We need the fixed bracket of an indexing set, 200 a year, under 80 g. It bolts to a flat host face and carries a spring-plunger sleeve and a sensor.

Datum: far M8 screw on the host face; x along the face, z up.
- M8 screws at (0, 0) and (32.5, 0), heads 13 × 5 mm, sunk.
- Pressed 6 mm dowels at (0, −12) and (18.3, 0).
- Sleeve at (59.8, −10.3): M12 × 1, 8.9 mm engaged. Its stop and a 24 mm lock nut bear on a front face 12 mm off the host. The nut pulls 9.4 kN.
- Sensor, 8 × 8 mm: sensing face centred at (84.3, −16.2), 0.7 mm behind the host face, body rising at 45° back over the sleeve. M3 threads 5 and 25 mm up from that centre, 2.3 mm in front of the host face.
- Cam block, turning behind the sleeve: its crest passes 1 mm behind the host face.

The plunger pushes outward with 85 N. Expect coolant mist.

The mass limit rules out steel, so this is 6061-T6, milled from flat bar and anodised. Bending is no issue: 85 N at 27 mm from the near screw gives under 8 MPa, even counting only the 13 mm of width beside that screw's counterbore. The thread matters more. If half its cylinder carries the nut's pull, 9,400 / (π × 12 × 8.9 / 2) is 56 MPa in shear, which the alloy takes.

The lower edge passes 8.7 mm from the sleeve's axis, so a boss of 11.5 mm radius completes the nut's seat. The head is cut at 45° to follow the sensor, which lies in a channel 8.1 mm wide and 7.8 mm deep, open to the host. A 2.9 mm wall takes its two screws, and 3 mm stays between channel and thread. Counterbores 6.2 mm deep sink the M8 heads by 1.2 mm.

Everything else is cut from front or rear; only the M3 holes need a drilling jig.

CAD program (FreeCAD, mm):

```python
"""Bracket: X from the square end, Y from the front face toward the host, Z up from the lower edge.

The brief's datum is at (8, 12, 19) here.
"""

import FreeCAD as App
import Part
from FreeCAD import Vector
from math import cos, radians, sin, sqrt, tan

BAR_L, BAR_H, BAR_T = 95.6, 27, 12.5
FOOT_T = 12  # all below the channel: this face seats on the host, and the block's crest clears it by 1
CORNER = 2
SLANT, SLANT_X = 45, 77.8  # the head's slope, and where it leaves the top
TIP_CUT = 6.4
BOLT_XS, BOLT_Z = (8, 40.5), 19
BOLT_HOLE, SINK_D, SINK_DEPTH = 9, 14, 6.2
DOWELS = ((8, 7), (26.3, BOLT_Z))
DOWEL_HOLE = 5.98
SLEEVE_X, SLEEVE_Z = 67.8, 8.7
BOSS_R, BOSS_BLEND = 11.5, 6.5  # completes the nut's seat, behind the nut
WALL, CHANNEL_W, CHANNEL_DEPTH = 2.9, 8.1, 7.8
LAND = 0.35  # on the two feather edges where the channel runs out
M3_HOLE = 3.4
LEAD_IN = 0.3  # chamfer where a piece enters
SPIGOT_D = 12
SENSOR_W = 8
SENSOR_L = 58
SENSOR_OUT = 5.2  # beyond the bracket's tip
SENSOR_HOLES = (10, 30)
SENSOR_HOLE_Y = 1
CHANNEL_Y = BAR_T - CHANNEL_DEPTH
SENSOR_AXIS = Vector(-cos(radians(SLANT)), 0, sin(radians(SLANT)))
SLANT_NORMAL = Vector(sin(radians(SLANT)), 0, cos(radians(SLANT)))
SLANT_TOP = Vector(SLANT_X, CHANNEL_Y + SENSOR_W / 2, BAR_H)
SLANT_L = (SLANT_TOP - Vector(BAR_L, 0, TIP_CUT)).dot(SENSOR_AXIS)
SENSOR_PLANE = App.Placement(
    SLANT_TOP - SENSOR_AXIS * (SLANT_L + SENSOR_OUT) - SLANT_NORMAL * (WALL + SENSOR_W / 2),
    App.Rotation(SLANT_NORMAL, Vector(0, 1, 0), SENSOR_AXIS))
CHANNEL_FROM, CHANNEL_TO = SENSOR_OUT, SENSOR_OUT + SLANT_L + WALL / tan(radians(SLANT))


def bracket_outline():
    """The bracket's front view, in X and Z."""
    slant_z = BAR_H - (BAR_L - SLANT_X) * tan(radians(SLANT))
    boss = Vector(SLEEVE_X, 0, SLEEVE_Z)
    blend_x = sqrt((BOSS_R + BOSS_BLEND) ** 2 - (SLEEVE_Z + BOSS_BLEND) ** 2)
    blends = []
    for side in (-1, 1):
        center = Vector(SLEEVE_X + side * blend_x, 0, -BOSS_BLEND)
        to_boss = (boss - center) * (1 / (BOSS_R + BOSS_BLEND))
        middle = (to_boss + Vector(0, 0, 1)).normalize()
        blends.append((center + Vector(0, 0, BOSS_BLEND),
                       center + middle * BOSS_BLEND,
                       center + to_boss * BOSS_BLEND))
    left, right = blends
    edges = [
        Part.Arc(*left).toShape(),
        Part.Arc(left[2], boss - Vector(0, 0, BOSS_R), right[2]).toShape(),
        Part.Arc(right[2], right[1], right[0]).toShape(),
    ]
    points = [right[0]] + [Vector(x, 0, z) for x, z in (
        (BAR_L - TIP_CUT, 0), (BAR_L, TIP_CUT), (BAR_L, slant_z), (SLANT_X, BAR_H),
        (CORNER, BAR_H), (0, BAR_H - CORNER), (0, CORNER), (CORNER, 0))] + [left[0]]
    edges += [Part.LineSegment(a, b).toShape() for a, b in zip(points, points[1:])]
    return Part.Face(Part.Wire(edges))


def sensor_screw_seats():
    return [Vector(SENSOR_W / 2 + WALL, SENSOR_HOLE_Y, z) for z in SENSOR_HOLES]


def countersunk_hole(diameter, point, direction):
    hole = Part.makeCylinder(diameter / 2, BAR_T, point, direction)
    lead_in = Part.makeCone(diameter / 2 + LEAD_IN, diameter / 2, LEAD_IN, point, direction)
    return hole.fuse(lead_in)


def on_sensor(shape):
    return shape.transformed(SENSOR_PLANE.toMatrix())


INWARD = Vector(0, 1, 0)

bracket = bracket_outline().extrude(Vector(0, BAR_T, 0))
bracket = bracket.cut(on_sensor(Part.makeBox(BAR_L, BAR_T, BAR_L, Vector(-BAR_L, FOOT_T - SLANT_TOP.y, 0))))

# Two M8 screws and two dowels into the host
for x in BOLT_XS:
    seat = Vector(x, 0, BOLT_Z)
    bracket = bracket.cut(Part.makeCylinder(BOLT_HOLE / 2, BAR_T, seat, INWARD))
    bracket = bracket.cut(Part.makeCylinder(SINK_D / 2, SINK_DEPTH, seat, INWARD))
for x, z in DOWELS:
    bracket = bracket.cut(countersunk_hole(DOWEL_HOLE, Vector(x, FOOT_T, z), -INWARD))

# M12 x 1 for the sleeve's spigot
bracket = bracket.cut(countersunk_hole(SPIGOT_D, Vector(SLEEVE_X, 0, SLEEVE_Z), INWARD))

# Channel for an 8 x 8 sensor, open to the host, and its two screw holes
bracket = bracket.cut(on_sensor(Part.makeBox(
    CHANNEL_W, BAR_T, SENSOR_L, Vector(SENSOR_W / 2 - CHANNEL_W, -SENSOR_W / 2, 0))))
for x, z in ((SENSOR_W / 2, CHANNEL_TO), (SENSOR_W / 2 - CHANNEL_W, CHANNEL_FROM)):
    bracket = bracket.cut(on_sensor(Part.makeBox(
        WALL, BAR_T, 2 * LAND, Vector(x - WALL / 2, -SENSOR_W / 2, z - LAND))))
for seat in sensor_screw_seats():
    bracket = bracket.cut(on_sensor(Part.makeCylinder(M3_HOLE / 2, WALL + 1, seat, Vector(-1, 0, 0))))

result = bracket.removeSplitter()
Part.show(result)
```
